- Encloses the rear of a mobile robot's body, round its caster and upper battery. It comes off at each battery change.
- Datum: the ground under the middle of the wheel axle, x left, y rear, z up.
- The body's side plates have outer faces at x ±136 and end at y 135. Posts behind them have M4 threads at y 126, z 40 and 177.
- A battery shelf reaches x ±133.5 as far as y 152, then narrows to ±100 at y 250. Its rear lip has its outer face at y 266 and M4 threads at x ±60, z 85.
- The battery is 181 mm wide, from z 104 to 180, with its back at y 266. It pushes rearward with 20 N as the robot pulls away.
- The caster sweeps 61 mm round y 200.
- A lid closes the top at z 204. A bumper's lead enters at x 0, z 197, with a plug that needs a 10 mm hole.
- The robot crosses 10 mm sills.
- Five needed a year.

Five a year calls for laser-cut sheet and a press brake. One strip of 2 mm 5052, bent four times, goes round both sides and the back with no seam.

It laps 19 mm over the side plates, where four 4.5 mm holes meet the posts' threads. From y 152 the sides run in, following the shelf, to a back 216 mm wide. The back wall's inner face lies at y 266, so it bears on the frame's lip, and two screws hold it there. The battery rests against the same wall, which passes its 20 N to those screws and the four at the sides.

The lower edge is 18 mm up at the sides, clear of a 10 mm sill, and rises to 50 mm at the back. A 10 mm hole lets the bumper's plug through. The shell is powder-coated after the lid is welded on, so that the heat doesn't spoil the coat.

The part in CadQuery (millimetres):

```python
"""Tail shell."""

import math
import cadquery as cq

SIDES = (1, -1)


def tan(degrees):
    return math.tan(math.radians(degrees))


def both_sides(half):
    """An outline from its +x half."""
    return [*half, *((-x, y) for x, y in reversed(half))]


CLEAR = {1.6: 1.8, 2: 2.4, 2.2: 2.5, 2.5: 2.9, 3: 3.4, 4: 4.5, 5: 5.5, 6: 6.6}  # clearance holes, by screw size
SHEET, SHEET_R = 2, 2  # shells and brackets, and their inside bend radius
PLUG_HOLE = 10
FLOOR_Z = 18
BODY_X = 136
COVER_X = BODY_X + SHEET  # nose and tail lap over the side plates
POST_REAR = 126
POST_SCREW_Z = (40, 177, 204)
THUMB_SCREW_Z = POST_SCREW_Z[:2]
TAIL_LAP, TAIL_KNEE, TAIL_END, TAIL_X = 116, 152, 268, 108
TAIL_TOP, TAIL_LOW, TAIL_LEAD_Z = 204, 50, 197
TAIL_SCREWS = [(side * 60, 85) for side in SIDES]  # x and height


def wall(a, b):
    """The upright plane of a wall from a to b, seen from outside: x along it, y up, z outward."""
    dx, dy = b[0] - a[0], b[1] - a[1]
    return cq.Plane(origin=(*a, 0), xDir=(dx, dy, 0), normal=(dy, -dx, 0))


def tail_outline(off, front):
    """The +x half of the tail's plan, off outside its shell, from y = front."""
    lean = math.degrees(math.atan2(COVER_X - TAIL_X, TAIL_END - TAIL_KNEE))
    x = COVER_X + off
    return [(x, front), (x, TAIL_KNEE + off * tan(lean / 2)), (TAIL_X + off * tan(45 - lean / 2), TAIL_END + off)]


def tail_block(off, radius):
    """The tail's plan as a solid, off outside its shell, with its bends rounded."""
    return (
        cq.Workplane("XY", origin=(0, 0, FLOOR_Z))
        .polyline(both_sides(tail_outline(off, TAIL_LAP)))
        .close()
        .extrude(TAIL_TOP - FLOOR_Z)
        .edges("|Z and (not <Y)")
        .fillet(radius)
    )


half = tail_outline(-SHEET / 2, TAIL_LAP)
run = math.dist(half[1], half[2])
rise = [(5, FLOOR_Z - 1), (5, FLOOR_Z), (run - 6, TAIL_LOW), (run + 3, TAIL_LOW), (run + 3, FLOOR_Z - 1)]

shell = tail_block(0, SHEET_R + SHEET).cut(tail_block(-SHEET, SHEET_R))

rear_gap = cq.Workplane("XY", origin=(0, TAIL_END - 2.5, 0)).box(
    2 * (TAIL_X + 4), 7, TAIL_LOW, centered=(True, True, False)
)
side_gap = cq.Workplane(wall(half[1], half[2])).workplane(offset=-4).polyline(rise).close().extrude(7)
shell = shell.cut(rear_gap).cut(side_gap).cut(side_gap.mirror("YZ"))

thumb_screws = (
    cq.Workplane("YZ")
    .pushPoints([(POST_REAR, z) for z in THUMB_SCREW_Z])
    .circle(CLEAR[4] / 2)
    .extrude(BODY_X + 5, both=True)
)
rear = cq.Workplane("XZ", origin=(0, TAIL_END + 1, 0))
tail_screws = rear.pushPoints(TAIL_SCREWS).circle(CLEAR[4] / 2).extrude(5)
lead_hole = rear.center(0, TAIL_LEAD_Z).circle(PLUG_HOLE / 2).extrude(5)  # way for its bumper's lead

result = shell.cut(thumb_screws).cut(tail_screws).cut(lead_hole)
```
